- Position: uppermost ring in the stack of fixed blade rows of a turbomolecular pump, just under the inlet. It surrounds the first rotor row and passes the clamping force into the stack.
- Datum: top face of the blade row below; heights upward. That row is in two halves, with a rim 276 mm across and 8.5 mm high. Under it lies a ring with a 276 mm step, 2.5 mm high, to centre on.
- Rotor blades: 260 mm across, from 2 to 16.5 mm, at 30,000 rpm.
- Casing: steel, bore 285 mm up to 3.5 mm, then a neck of 277 mm. The inlet flange's underside is at 31 mm, with a 261 mm opening.
- An O-ring, 266 mm inside with 4 mm cord, goes between this part and the flange. Squeezed by 20% it presses with about 4 kN.
- The whole stack is aluminium, 229 mm high, and must be free to grow.
- Vacuum, mildly corrosive gas, flange baked at 100 °C.
- Yearly need: 400.

The stack must be held firmly yet be free to grow, so this ring never touches the flange.

- **O-ring seat:** a rebate from 266 mm outward, with its floor 27.8 mm up. That leaves 3.2 mm for the 4 mm cord, a squeeze of 20%. The lip inside it keeps the O-ring out of the rotor's space.
- **Growth:** the lip ends 0.5 mm under the flange. With everything at 100 °C, aluminium outgrows the steel by 229 × 6.4 × 10⁻⁶ × 80 = 0.12 mm.
- **Outside:** 284 mm at the skirt, then a cone down to 276 mm, which takes the ring into the casing's neck with 0.5 mm to spare.
- **Skirt:** 10.5 mm deep. It holds the two stator halves together and centres on the ring below with its last 2 mm.
- **Bore:** 262 mm, 1 mm clear of the blade tips.
- **Making:** 6061-T6, turned from tube and nickel plated against the process gas.

The model, in OpenSCAD:

```openscad
// Top spacer.

$fn = 360;

EDGE = 0.5;  // chamfer on turned edges
TOP_Z = 411.5;
FLANGE_T = 16;
WELD_SEAT = 2;
SHOULDER_Z = 370;
FLANGE_Z = TOP_Z - FLANGE_T;
STACK_TOP_Z = FLANGE_Z + WELD_SEAT;
ROW_H = 8.5;
STATOR_Z = 358;
SHROUD_R = 131;
RIM_R = 138;
STACK_R = 142;
STEP = 2;
RIM_PLAY = 0.05;
SPACER_Z = STATOR_Z + ROW_H;
STACK_RING = [266, 4];  // an O-ring presses the stack down with about 4 kN and takes up its growth
STACK_GAP = 0.5;
STACK_REBATE = 2.7;
SPACER_H = STACK_TOP_Z - STACK_GAP - SPACER_Z;

// The skirt goes round the stator's rim and centres on the step of the ring below.
// It steps in under the casing's neck, and has a rebate for the O-ring.
module top_spacer_section() {
    skirt = ROW_H + STEP;
    skirt_bore = RIM_R + RIM_PLAY;
    rebate = STACK_RING[0] / 2;
    rebate_z = SPACER_H - STACK_REBATE;

    polygon([
        [SHROUD_R, EDGE], [SHROUD_R + EDGE, 0],
        [skirt_bore, 0],
        [skirt_bore, -skirt + EDGE], [skirt_bore + EDGE, -skirt],
        [STACK_R - EDGE, -skirt], [STACK_R, -skirt + EDGE],
        [STACK_R, 0],
        [RIM_R, SHOULDER_Z - STACK_GAP - SPACER_Z],
        [RIM_R, rebate_z - EDGE], [RIM_R - EDGE, rebate_z],
        [rebate, rebate_z],
        [rebate, SPACER_H - EDGE], [rebate - EDGE, SPACER_H],
        [SHROUD_R + EDGE, SPACER_H], [SHROUD_R, SPACER_H - EDGE]
    ]);
}

rotate_extrude() top_spacer_section();
```
